This plate closes the lower end of a welding table's leg, a square tube 100 mm outside with a 4 mm wall, and passes the load of an M24 levelling foot into it. On the leg's axis, an M24 nut 36 mm across flats is welded to its upper face, inside the tube, the foot's stem passes through, and a jam nut of the same width is tightened against its underside; the tube is welded on all round from outside. The foot can push up with 12 kN, people work close to the legs, and the yearly need is 1,200.

The load enters at the nut, in the middle, and leaves at the tube's walls, so the plate bends between them. Taken as a solid disc of 46 mm radius, simply supported and loaded over an 18 mm radius, 8 mm of S355 sees roughly 200 N/mm² at 12 kN. At 6 mm it would reach about 350 N/mm², practically the yield point.

The plate is laser cut, 110 mm square, which leaves a 5 mm land round the tube for a 4 mm fillet. Corners are rounded to 15 mm, so no sharp point sticks out at ankle height.

The central hole is 26 mm: the stem passes with 1 mm all round and only the nut guides it. Under the plate, the jam nut, whose bearing face is chamfered to about 33 mm, still bears on a ring at least 3.5 mm wide.

The model, in CadQuery:

```python
"""Foot plate."""

import cadquery as cq

FOOT_PLATE_SIZE, FOOT_PLATE_THICK, FOOT_PLATE_RADIUS = 110, 8, 15
STEM_HOLE = 26

result = (
    cq.Workplane("XY")
    .rect(FOOT_PLATE_SIZE, FOOT_PLATE_SIZE)
    .extrude(FOOT_PLATE_THICK)
    .edges("|Z")
    .fillet(FOOT_PLATE_RADIUS)
    .faces(">Z")
    .workplane(origin=(0, 0, 0))
    .hole(STEM_HOLE)
)
```
